The plunger of a sealant gun is soft plastic, 1.6 mm thick, and needs a stiff support behind it.

- Both sit on the M8 end of an 8 mm push rod, between a plain nut behind and a lock nut in front, each 13 mm across flats.
- The lock nut is 9.2 mm high and the rod stands 2 mm beyond it. So as not to gouge the pack, the rod's end should stand no more than 5 mm ahead of the plunger's surface around it. The plunger follows the support's shape.
- The barrel's bore is 51 mm. The support must never touch it, even when the rod leans.
- Thrust: 1,700 N, up to 3,000 N at times, passed from the rear nut.
- Sealant and damp may reach it.

Yearly need: 50,000.

A flat disc would leave the rod's end 9.2 + 2 = 11.2 mm ahead of the plunger around it. I sink the middle by 7 mm, which brings that down to 4.2 mm. The dish also makes the disc much stiffer than a flat one of the same sheet.

It is pressed from 2.5 mm S355: blanked, dished, trimmed and pierced, then zinc plated. The bends have an inner radius of 5 mm, two thicknesses, so the sheet forms without cracking.

The flat middle is wide enough for a 13 mm nut on both faces, and has an 8.2 mm hole for the thread. A cone leads from there to the flat rim. The outside is 40 mm, which leaves 5.5 mm to the bore all round, so a leaning rod can't bring steel against the barrel. The plunger itself bridges that gap.

CAD program (OpenSCAD, mm):

```openscad
// Backing disc.

$fn = 96;

DISC_D = 40;
DISC_T = 2.5;
DISC_HOLE = 8.2;
DISH_R0 = 10;
DISH_R1 = 17;
DISH_H = 7;
DISH_BEND = 5;

BEND_STEPS = 16;

// Points of an arc about c from angle a0 to a1.
function arc(c, r, a0, a1) = [
    for (i = [0 : BEND_STEPS])
        let (a = a0 + (a1 - a0) * i / BEND_STEPS)
        c + r * [cos(a), sin(a)]
];

// The line of the backing disc's rear face from r0 to r1, offset forward: its ends and its two bends.
function dish(offset, r0, r1) =
    let (
        angle = atan2(DISH_H, DISH_R1 - DISH_R0),
        slide = offset * tan(angle / 2),
        u0 = DISH_R0 - slide,
        v0 = offset,
        u1 = DISH_R1 - slide,
        v1 = DISH_H + offset,
        bend0 = DISH_BEND + DISC_T - offset,
        bend1 = DISH_BEND + offset,
        t0 = bend0 * tan(angle / 2),
        t1 = bend1 * tan(angle / 2)
    )
    concat(
        [[r0, v0]],
        arc([u0 - t0, v0 + bend0], bend0, -90, angle - 90),
        arc([u1 + t1, v1 - bend1], bend1, 90 + angle, 90),
        [[r1, v1]]
    );

rear = dish(0, DISC_HOLE / 2, DISC_D / 2);
front = dish(DISC_T, DISC_HOLE / 2, DISC_D / 2);

rotate_extrude()
    polygon(concat(rear, [for (i = [len(front) - 1 : -1 : 0]) front[i]]));
```
